A servo needs a deck that locates its motor, gears and output shaft on one piece. With z from its underside and x from the case's centre, it drops 2 mm into a recess of 37.9 x 18.4 mm with corners cut by 5.4 mm and rounded to 2 mm, and must centre the cover above and back its 0.7 mm O-ring. At x = -10 the motor bears from below, with a 4.5 x 0.8 mm pilot and M1.6 screws at y = ±5.5. Its pinion, 3.84 mm across, ends at z = 3.4 and meets a 15.36 mm wheel on x = -1 at z = 1.7 to 2.7. Brass bushes, 1.65 mm long, face up at z = 1.65 on x = -1 and at z = 6.5 on x = -10, where a gear with a 7.2 mm recess turns round the support. At x = 10 an 11 x 5 mm bearing starts at z = -3.6 and carries 265 N; a potentiometer with a 4.4 mm pilot mounts at z = -4.8, with 1.7 x 5 mm tapping screws at y = ±7.2. Yearly need: 20,000.

Gear centres depend on this piece, so all the seats come from one mould, in PA6-GF30, with the two bushes as inserts.

It is a tray with a 1.5 mm floor and an unbroken rim 1.2 mm thick. The rim stands 1.2 mm above the recess, where it centres the cover and forms the inner wall of the seal's groove.

A 6.6 mm tower surrounds the motor pinion and carries the upper bush. It clears the gear's recess by 0.3 mm a side. Its window lets the wheel reach the pinion and is open below, so the mould's core forms it without a slide. That window also opens the motor pilot's seat on one side, so the seat is 4.48 mm, slightly tight, to stop the motor moving into the mesh.

The bearing cup hangs below with a 1.2 mm wall and a 0.045 mm press. The potentiometer's hole is 4.7 mm, so it can centre itself on the shaft before its screws are tightened.

CAD program (build123d, mm):

```python
"""Gear deck."""

from build123d import *

OUTPUT_X = 10
MIDDLE_X, MOTOR_X = -1, -10
CASE_L = 40.5
CASE_W = 21
COVER_H = 3
MIDDLE_H = 20.7
SEAM_Z = COVER_H + MIDDLE_H
DRAFT, LEAD_IN = 0.6, 0.3
WALL = 1.3
SKIN = 1.2
BLEND_R = 0.4
ROOM_L, ROOM_W = CASE_L - 2 * WALL, CASE_W - 2 * WALL
ROOM_CHAMFER = 5.4
ROOM_CORNER_R = 2
PILOT_PLAY = 0.02  # a side
PLASTIC_PRESS = 0.045
DECK_REBATE = 2
END_PLAY, THRUST_PLAY, GEAR_GAP, WHEEL_GAP = 0.05, 0.1, 0.2, 0.3
DECK_T, DECK_RIM_T, DECK_RIM_H = 1.5, 1.2, 1.2  # the rim's height is over the recess
DECK_Z = SEAM_Z - DECK_REBATE
FIRST_W = 1
FIRST_Z = DECK_Z + DECK_T + GEAR_GAP
SECOND_Z = FIRST_Z + FIRST_W + WHEEL_GAP
HAT_ROOM_H = 3.6
SECOND_PINION_Z = SECOND_Z + HAT_ROOM_H
BUSH_D = 3.8
BUSH_FLANGE_D = 4.5
BUSH_FLANGE_L = 0.6
LOWER_BUSH_Z = FIRST_Z - END_PLAY
TOWER_BUSH_Z = SECOND_PINION_Z - THRUST_PLAY
BUSH_L = LOWER_BUSH_Z - DECK_Z
LOWER_BEARING = (5, 11, 5)
RACE_T = 0.5
LOWER_BEARING_Z = DECK_Z + DECK_T - THRUST_PLAY - LOWER_BEARING[2]
RELIEF_H = 0.2
MOTOR_PILOT_D = 4.5
MOTOR_PILOT_H = 0.8
MOTOR_PILOT_PRESS = 0.02  # the pilot's seat is open toward the first wheel, so it locates only if it is snug
MOTOR_SCREW_HOLE = 1.8
MOTOR_SCREW_Y = 5.5
POT_PILOT_D = 4.4
POT_FLOAT = 0.3  # it centres on the output shaft before its screws are tightened
POT_SCREW_L = 5
POT_SCREW_PILOT = 1.3
POT_SCREW_Y = 7.2
POT_Z = LOWER_BEARING_Z - SKIN
MOTOR_SCREWS = [(MOTOR_X, j * MOTOR_SCREW_Y) for j in (-1, 1)]
POT_SCREWS = [(OUTPUT_X, j * POT_SCREW_Y) for j in (-1, 1)]
TOWER_D, WINDOW_X, WINDOW_W, POT_BOSS_D = 6.6, 1.05, 7.6, 3.4
PINION_ROOM_H = TOWER_BUSH_Z - BUSH_L - SKIN - DECK_Z
BASE = (Align.CENTER, Align.CENTER, Align.MIN)


def level(z):
    return Plane.XY.offset(z)


def turned(*profile):
    """A solid of revolution about Z, from its half section as (diameter, z)."""
    with BuildPart() as solid:
        with BuildSketch(Plane.XZ):
            Polygon(*[(d / 2, z) for d, z in profile], align=None)
        revolve(axis=Axis.Z)
    return solid.part


def pocket(outline, depth, taper=0):
    """The room of a moulded pocket, from its outline up (or down, if depth is negative), blended at its floor."""
    with BuildPart() as room:
        extrude(outline, amount=depth, taper=taper)
        fillet(room.edges().group_by(Axis.Z)[-1 if depth > 0 else 0], BLEND_R)
    return room.part


def room_outline(inset=0):
    """The outline of the recess, with its corners cut and rounded, or a line that lies inside it by inset."""
    with BuildSketch() as outline:
        Rectangle(ROOM_L, ROOM_W)
        chamfer(outline.vertices(), ROOM_CHAMFER)
        fillet(outline.vertices(), ROOM_CORNER_R)
        if inset:
            offset(amount=-inset)
    return outline.sketch


DECK_BUSHES = [Location((x, 0, z - DECK_Z), (180, 0, 0)) for x, z in ((MIDDLE_X, LOWER_BUSH_Z), (MOTOR_X, TOWER_BUSH_Z))]


def bush_outside(length):
    """From the thrust face up; the flange locks it in the plastic."""
    step = length - BUSH_FLANGE_L
    return turned((0, 0), (BUSH_D, 0), (BUSH_D, step), (BUSH_FLANGE_D, step), (BUSH_FLANGE_D, length), (0, length))


def tower_window():
    """Where the first wheel reaches the motor pinion; it is open below, for the core of the mould."""
    with BuildPart() as window:
        with BuildSketch() as outline:
            with Locations((MOTOR_X + WINDOW_X, 0)):
                Rectangle(WINDOW_W / 2 - WINDOW_X, WINDOW_W, align=(Align.MIN, Align.CENTER))
            chamfer(outline.vertices().group_by(Axis.X)[-1], WINDOW_W / 4)
        extrude(amount=PINION_ROOM_H, taper=DRAFT)
    return window.part


def deck_bores():
    """The motor pinion's room, the lower bearing's seat and the potentiometer's pilot hole, each about its own axis."""
    pilot_d = MOTOR_PILOT_D - MOTOR_PILOT_PRESS
    pinion = turned((0, 0), (pilot_d + LEAD_IN, 0), (pilot_d, LEAD_IN / 2), (pilot_d, MOTOR_PILOT_H), (pilot_d - WHEEL_GAP, PINION_ROOM_H), (0, PINION_ROOM_H))
    seat_d, free_d, floor = LOWER_BEARING[1] - PLASTIC_PRESS, LOWER_BEARING[1] - 4 * RACE_T, LOWER_BEARING_Z - DECK_Z
    seat = turned((0, floor - RELIEF_H), (free_d, floor - RELIEF_H), (free_d, floor), (seat_d, floor), (seat_d, DECK_T - LEAD_IN), (seat_d + 2 * LEAD_IN, DECK_T), (0, DECK_T))
    hole_d, face = POT_PILOT_D + POT_FLOAT, POT_Z - DECK_Z
    pot = turned((0, face), (hole_d + LEAD_IN, face), (hole_d, face + LEAD_IN / 2), (hole_d, floor - RELIEF_H), (0, floor - RELIEF_H))
    return pinion, seat, pot


def deck_body():
    cup_r = LOWER_BEARING[1] / 2 + SKIN
    pinion_room, bearing_seat, pot_hole = deck_bores()
    window, outline, height = tower_window(), room_outline(PILOT_PLAY), DECK_REBATE + DECK_RIM_H
    with BuildSketch(level(height)) as inside:
        add(room_outline(PILOT_PLAY + DECK_RIM_T))
    tray = pocket(inside.sketch, DECK_T - height)
    with BuildPart() as deck:
        # A tray: its unbroken rim centres the cover above and carries the seal
        extrude(outline, amount=height, dir=(0, 0, 1))
        chamfer(deck.edges().filter_by(Plane.XY), LEAD_IN)
        add(tray, mode=Mode.SUBTRACT)
        with BuildSketch(level(DECK_T)):
            with Locations((MOTOR_X, 0)):
                Circle(TOWER_D / 2)
        extrude(amount=TOWER_BUSH_Z - THRUST_PLAY - DECK_Z - DECK_T, taper=2 * DRAFT)
        fillet([e for e in deck.edges().filter_by(GeomType.CIRCLE).filter_by_position(Axis.Z, DECK_T, DECK_T) if e.is_closed], BLEND_R)
        # The lower bearing's cup, with the potentiometer's bosses
        with BuildSketch():
            with Locations((OUTPUT_X, 0)):
                Circle(cup_r)
                SlotCenterToCenter(2 * POT_SCREW_Y, POT_BOSS_D, rotation=90)
        extrude(amount=POT_Z - DECK_Z, taper=DRAFT)
        add(window, mode=Mode.SUBTRACT)
        with Locations((MOTOR_X, 0)):
            add(pinion_room, mode=Mode.SUBTRACT)
        with Locations((OUTPUT_X, 0)):
            add([bearing_seat, pot_hole], mode=Mode.SUBTRACT)
        with Locations(*MOTOR_SCREWS):
            Cylinder(MOTOR_SCREW_HOLE / 2, DECK_T, align=BASE, mode=Mode.SUBTRACT)
        with Locations(*POT_SCREWS):
            Cylinder(POT_SCREW_PILOT / 2, 2 * POT_SCREW_L, mode=Mode.SUBTRACT)
    return deck.part


body = deck_body()
bushes = DECK_BUSHES
length = BUSH_L

room = bush_outside(length)
with BuildPart() as piece:
    add(body)
    with Locations(*bushes):
        add(room, mode=Mode.SUBTRACT)

result = piece.part
```
